This housing drives one end of a floor robot's brush roller. Datum: roller axis, x forward, y up; the flat end of the brush tunnel, z outward. It closes that tunnel, of 21.5 mm radius and open 14 mm below the axis. It holds a 10 x 19 x 5 ball bearing on the roller axis, a 3 mm idler pin at (29.4, 8.4), and a motor on the tunnel's side at (29.4, 24), with a 10 mm boss and two M2.5 threads 16 mm apart in x. A 24.8 mm gear turns on the idler and a belt pulley with a 23 mm flange on the roller axis, both below z 16.9. A cover closes it at z 17 and carries the head's pivots at (50, −5) and (−14, −3.3). Holes for 2.9 mm thread-forming screws in the tunnel's end lie at (−12, 22.5), (10, 23.5) and (27.5, −9). Belt pull is 11 N at peak. 50,000 a year.

Loads are small but the shaft centres matter, so I mould one ABS tray that holds all three, 17 mm deep with a 2 mm floor and walls of 1.9 mm, which draft thins to 1.6 mm at the rim. Its outline wraps the tunnel's end, the motor and the forward pivot, so the cover is supported all round.

The bearing sits in a ring on the floor. Its seat is 18.91 mm over the last 3 mm, with a guide 0.1 mm wider before it. A press of 0.09 mm on 19 mm strains the ring by 0.5 %, about 10 MPa. The seat scatters by as much each way, so the tightest has 0.18 mm, 0.9 % and about 20 MPa: half of ABS's yield, and it relaxes, so the ring bears it. The loosest has no press, and there the pulley under the cover keeps the bearing in. A 17 mm opening in the floor lets the drive through and still backs the outer ring.

The idler pin is pressed 4 mm deep into a post whose narrow top takes the gear's thrust. The motor's boss centres in a 10.1 mm hole. Three long screws pass through 6.4 mm bosses and clamp cover, case and tunnel together. The gate is on the closed face.

The model, in OpenSCAD:

```openscad
// Roller case. The origin lies 16 mm ahead of the roller's axis and 20 mm below it; z starts at the tunnel's end.

$fn = 96;
eps = 0.01;

WALL = 2;
DRAFT = 0.6;
COVE = WALL / 2;
CLEAR = 3.2;
BOSS = 6.4;
TIGHT = 0.05;
ROLLER = [-16, 20];
TRAY_PIVOT = [34, 15];
ROLLER_STAGE = [0.6, 12, 40];
BELT_C = 30.57;
BELT_ANGLE = 16;
IDLER = ROLLER + BELT_C * [cos(BELT_ANGLE), sin(BELT_ANGLE)];
ROLLER_MOTOR = IDLER + [0, ROLLER_STAGE[0] * (ROLLER_STAGE[1] + ROLLER_STAGE[2]) / 2];
ROLLER_MOTOR_PITCH = 16;
CASE_T = 17;
CASE_SCREWS = [[-28, 42.5], [-6, 43.5], [11.5, 11]];
SIDES = [1, -1];  // ahead, behind

// How far a drafted wall leans over that height.
function lean(height) = height * tan(DRAFT);

// Drafted bosses: d across at the tip and wider at the root, which sinks into the floor.
module post(places, d, root, tip) {
    h = tip - root + eps;
    for (p = places)
        translate([p[0], p[1], root - eps])
            cylinder(h = h, r1 = d / 2 + lean(h), r2 = d / 2);
}

// Drafted cored holes: d across at the tip and wider at the root.
module core(places, d, root, tip) {
    for (p = places)
        translate([p[0], p[1], root - eps])
            cylinder(h = tip - root + 2 * eps, r1 = d / 2 + lean(tip - root + eps), r2 = d / 2 - lean(eps));
}

// Straight holes through the floor.
module hole(places, d) {
    for (p = places)
        translate([p[0], p[1], -eps])
            cylinder(h = WALL + 2 * eps, d = d);
}

// A lead-in, a drafted guide, and a straight land of 3 at the bottom.
module press_seat(place, d, mouth, bottom) {
    r = d / 2;
    translate(place)
        rotate_extrude()
            polygon([
                [0, bottom], [r, bottom], [r, bottom + 3],
                [r + 0.05, mouth - 0.3], [r + 0.35, mouth],
                [r + 0.35, mouth + eps], [0, mouth + eps]
            ]);
}

// Circles (x, y, r) that the case is drawn round.
CASE_PLAN = [
    [-34.7, 11, 5],
    [each CASE_SCREWS[2], 4.4],
    [each TRAY_PIVOT, 5],
    [each ROLLER_MOTOR, 14.5],
    [each CASE_SCREWS[0], 4.5],
    [-34.7, 31, 5]
];

module case_body() {
    hull()
        for (c = CASE_PLAN)
            translate([c[0], c[1], 0])
                cylinder(h = CASE_T, r1 = c[2], r2 = c[2] - lean(CASE_T));
}

// A drafted room whose walls meet the floor in a radius.
module case_room(grow) {
    h = CASE_T - WALL + eps;
    steps = 24;
    hull()
        for (c = CASE_PLAN) {
            r = c[2] + grow;
            cove_x = r + COVE * (tan(DRAFT) - 1 / cos(DRAFT));
            translate([c[0], c[1], WALL])
                rotate_extrude()
                    polygon([
                        [0, 0],
                        for (i = [0:steps])
                            let (a = -90 + (90 - DRAFT) * i / steps)
                                [cove_x + COVE * cos(a), COVE + COVE * sin(a)],
                        [r + lean(h), h],
                        [0, h]
                    ]);
        }
}

ROLLER_MOTOR_SCREWS = [for (s = SIDES) ROLLER_MOTOR + [s * ROLLER_MOTOR_PITCH / 2, 0]];
IDLER_PIN = 3;
IDLER_BOTTOM = 1.2;
BEARING = [10, 19, 5];
BEARING_PRESS = 0.09;  // as much as its moulded seat scatters each way

module bearing_boss() {
    top = WALL + BEARING[2];
    post([ROLLER], BEARING[1] + 4 - 2 * lean(BEARING[2]), WALL, top);

    // a foot that joins the boss to the case's wall
    foot = [14, ROLLER[1] - 7.3];
    inset = 2 * lean(BEARING[2]);
    translate([ROLLER[0], 7.3 + foot[1] / 2, WALL - eps])
        linear_extrude(height = BEARING[2] + eps, scale = [1 - inset / foot[0], 1 - inset / foot[1]])
            square(foot, center = true);
}

difference() {
    union() {
        difference() {
            case_body();
            case_room(-1.9);
        }
        post(CASE_SCREWS, BOSS, WALL, CASE_T);
        bearing_boss();
        post([IDLER], IDLER_PIN + 3.6, WALL, 4.7);
        post([IDLER], IDLER_PIN + 2.3, 4.7, 5.2);  // a thrust land, so narrow that the stub of the gear's moulding gate runs free outside it
    }
    press_seat(ROLLER, BEARING[1] - BEARING_PRESS, WALL + BEARING[2], WALL);
    core([ROLLER], BEARING[1] - 2, 0, WALL);
    hole([ROLLER_MOTOR], 10.1);
    hole(ROLLER_MOTOR_SCREWS, 2.8);
    press_seat(IDLER, IDLER_PIN - TIGHT, 5.2, IDLER_BOTTOM);
    core(CASE_SCREWS, CLEAR - 0.1, 0, CASE_T);
}
```
